Two aluminium plates, each 1.5 mm thick, form a gripper jaw and must be held 6.5 mm apart, face to face, at two points. The lower plate has 3.0 mm holes for this; the upper one is fastened by M3 x 5 screws from above and may be taken off again. The joint in the lower plate is permanent and must not turn when the screw is tightened or undone. A fixed panel lies 3 mm below the lower plate, and the jaw sweeps over it. In use each jaw's upper plate sees at most 3.3 N at its tip, 51 mm from the pivot. With four in a gripper, 80,000 are needed a year, at the lowest cost.

At 80,000 a year, and with a shape that is a short stepped pin, cold heading wastes the least metal. Soft C10C steel suits it, and can be riveted afterwards.

The body is 4.2 mm round and 6.5 mm long, and stands on its shoulder, so the length alone sets the gap. Below it, a knurled spigot of 3.04 mm bites into the 3.0 mm hole and takes the screw's torque. Its hollow tail is rolled over under the plate to 4.2 mm across and 0.45 mm high, well within the 3 mm there.

The screw reaches 3.5 mm into the body. The M3 thread is 4.4 mm deep in a blind hole, so the screw clamps the plate before it runs out of thread. Only 0.6 mm of wall is left round the thread; the working load is tiny, but an overtightened screw could swell it.

The part in CadQuery (millimetres):

```python
"""Jaw spacer. Stands on its shoulder and is riveted into the lower plate; the knurl on its spigot takes the screw's torque."""

import cadquery as cq

SHEET = 1.5
SPACER_D, JAW_GAP = 4.2, 6.5
SPACER_HOLE, SPACER_GRIP, SPACER_THREAD, SPACER_DRILLED = 3, 0.04, 4.4, 5.3  # its knurled spigot in the lower plate, and its blind M3
SPACER_TAIL_BORE, SPACER_RIVET_D, SPACER_RIVET_H = 2, 4.2, 0.45  # its hollow tail is rolled over under the lower plate
CORE_D = 2.5  # of M3

SPACER_SPIGOT_D = SPACER_HOLE + SPACER_GRIP

hollow = 0.4 - SHEET
floor = JAW_GAP - SPACER_DRILLED
under = -SHEET - SPACER_RIVET_H
roll = 0.25

drilled = (
    cq.Workplane("XZ")
    .polyline([(0, floor - 0.3 * CORE_D), (CORE_D / 2, floor), (CORE_D / 2, JAW_GAP), (0, JAW_GAP)])
    .close()
    .revolve(360, (0, 0), (0, 1))
)

result = (
    cq.Workplane("XZ")
    .moveTo(0, hollow + 0.4)
    .lineTo(SPACER_TAIL_BORE / 2, hollow)
    .lineTo(SPACER_TAIL_BORE / 2, under + roll)
    .tangentArcPoint((SPACER_TAIL_BORE / 2 + roll, under), relative=False)
    .lineTo(SPACER_RIVET_D / 2 - roll, under)
    .tangentArcPoint((SPACER_RIVET_D / 2, under + roll), relative=False)
    .lineTo(SPACER_RIVET_D / 2, -SHEET)
    .lineTo(SPACER_SPIGOT_D / 2, -SHEET)
    .lineTo(SPACER_SPIGOT_D / 2, 0)
    .lineTo(SPACER_D / 2, 0)
    .lineTo(SPACER_D / 2, JAW_GAP - 0.15)
    .lineTo(SPACER_D / 2 - 0.15, JAW_GAP)
    .lineTo(0, JAW_GAP)
    .close()
    .revolve(360, (0, 0), (0, 1))
    .cut(drilled)
    .faces(">Z")
    .workplane(origin=(0, 0, JAW_GAP))
    .hole(3, SPACER_THREAD)  # tapped M3
)
```
